This lid closes the cable terminals of an actuator against dust and splashes (IP54, 0 to 50 °C), clicks on by hand and comes off with a screwdriver; 50,000 a year. Measured from the front face and rim of the terminal box, which is 30.5 x 27 mm, the mouth is 25.3 x 19.4 mm with 3.5 mm corners, starts 2.6 mm back and is sealed by an O-ring of 1.5 mm cord, while screw bosses stand 3.5 mm below the rim. Each side wall is stepped in by 1.4 mm over a wedge that starts 4 mm back and is 12 mm deep at the rear, with a catch groove 5.5 mm down along the last 8.5 mm; ears of 2.3 x 3.7 mm rise 2 mm at the front corners, and a screwdriver slot lies between them.

One moulding in PC-ABS V0 does the sealing and the snapping, so there are no screws to lose on site.

A spigot reaches 3.2 mm into the mouth and stays 0.3 mm above the bosses. Its groove leaves 1.2 mm for the 1.5 mm cord, a squeeze of 20%. The seal works sideways against the mouth's wall, so it does not push the lid off.

Two wedge-shaped cheeks, 1.2 mm thick after draft, fill the steps in the box's sides. Each has a barb standing 0.5 mm inward at the groove. To pass the wall it bends out by about 0.4 mm over 5.8 mm, a strain of 1.5 × 1.2 × 0.4 / 5.8² = 2.1%. The barbs slope on both sides: the lower slope lets the lid click on, and the upper one lets it come off when the front edge is prised up.

The top is 2 mm thick, flush with the ears, and notched round them.

The part in build123d (millimetres):

```python
"""Terminal lid, in the actuator's coordinates: the box's front face is at y = 97, its left side at x = -0.5 and its rim at z = 157.5."""

from build123d import *

BOX_X0 = -0.5
BOX_X1 = 30
BOX_FRONT = 97
BOX_END = 124
BOX_RIM = 157.5
BOX_TOP = 159.5
GLAND_Z = 144
GLAND_WALL = 5
CUT = Mode.SUBTRACT


def rect(x0, x1, y0, y1, r=0):
    return [(x0, y0, r), (x1, y0, r), (x1, y1, r), (x0, y1, r)]


def both_sides(half):
    return half + [(-x, *rest) for x, *rest in reversed(half)]


def four_sides(quarter):
    return both_sides([(x, -y, *r) for x, y, *r in reversed(quarter) if y] + quarter)


def inset(corners, by):
    points, moved = [Vector(c[:2]) for c in corners], []
    for k, (x, y, *r) in enumerate(corners):
        a, b = (points[k] - points[k - 1]).normalized(), (points[(k + 1) % len(points)] - points[k]).normalized()
        step = (a + b) * (by / (1 + a.dot(b)))
        radius = max(r[0] - (by if a.cross(b).Z > 0 else -by), 1.2) if any(r) else 0
        moved.append((x - step.Y, y + step.X, radius))
    return moved


def outline(corners):
    with BuildSketch() as sketch:
        Polygon(*[c[:2] for c in corners], align=None)
        for x, y, *r in corners:
            if any(r):
                fillet(sketch.vertices().sort_by_distance((x, y, 0))[0], r[0])
    return sketch.face()


def pad(corners, start, end, draft=0, mode=Mode.ADD, plane=Plane.XY):
    """An outline extruded from start to end along the plane's normal; it narrows by the draft on its way."""
    way = plane.z_dir * (end - start)
    solid = Solid.extrude(plane.offset(start) * outline(corners), way)
    if draft:
        sides = [f for f in solid.faces() if abs(f.normal_at().dot(plane.z_dir)) < 0.5]
        solid = solid.draft(sides, Plane(plane.offset(start).origin, z_dir=way), draft)
    add(solid, mode=mode)


def band(plan, width, z0, z1):
    with BuildPart() as part:
        pad(plan, z0, z1)
        pad(inset(plan, width), z0, z1, mode=CUT)
    return part.part


BOX_ROOM = rect(BOX_X0 + 2.6, BOX_X1 - 2.6, BOX_FRONT + 2.6, BOX_END - GLAND_WALL, 3.5)
CHEEK = [(BOX_FRONT + 4, BOX_RIM), (BOX_END + 1, GLAND_Z + 1), (BOX_END + 1, BOX_RIM)]
CHEEK_T, EAR_X, EAR_Y = 1.3, 2.3, 3.7
BOX_BARB_Z, BOX_SEAL_Z, BOX_SEAL_GAP, SPIGOT_END = 152, 156, 1.2, 154.3


def barbs(y0, y1, play=0, mode=Mode.ADD):
    """A barb inside each cheek, sloped both ways so that the lid snaps on and is prised off"""
    for x, way in ((BOX_X0 + CHEEK_T, 1), (BOX_X1 - CHEEK_T, -1)):
        barb = [(-0.2, -1.6 - play), (0.45 + play, -0.5 - play), (0.45 + play, -0.2), (-0.2, 0.7 + 2 * play)]
        pad([(x + way * out, BOX_BARB_Z + up) for out, up in barb][::way], -y0, -y1, 0, mode, Plane.XZ)


with BuildPart() as part:
    pad(rect(BOX_X0, BOX_X1, BOX_FRONT, BOX_END), GLAND_Z, BOX_TOP, 0.5)
    fillet(part.faces().sort_by(Axis.Z)[-1].edges(), 1.2)
    pad([(BOX_FRONT - 1, GLAND_Z), (BOX_END + 1, GLAND_Z), *CHEEK[1::-1], (BOX_FRONT - 1, BOX_RIM)], BOX_X0, BOX_X1, 0, CUT, Plane.YZ)
    pad(rect(BOX_X0 + CHEEK_T, BOX_X1 - CHEEK_T, BOX_FRONT, BOX_END + 1), BOX_RIM, GLAND_Z, -0.5, CUT)
    with Locations((BOX_X0, BOX_FRONT), (BOX_X1, BOX_FRONT)):
        pad(four_sides([(EAR_X + 0.2, EAR_Y + 0.3)]), BOX_RIM, BOX_TOP, -1, CUT)
    with BuildPart():  # spigot with a groove for the seal
        pad(inset(BOX_ROOM, 0.3), BOX_RIM, SPIGOT_END, 0.5)
        pad(inset(BOX_ROOM, BOX_SEAL_GAP + 1.2), BOX_RIM, SPIGOT_END, -1, CUT)
        add(band(BOX_ROOM, BOX_SEAL_GAP, BOX_SEAL_Z - 0.95, BOX_SEAL_Z + 0.95), mode=CUT)
    barbs(BOX_END - 8, BOX_END - 2)

result = part.part
```
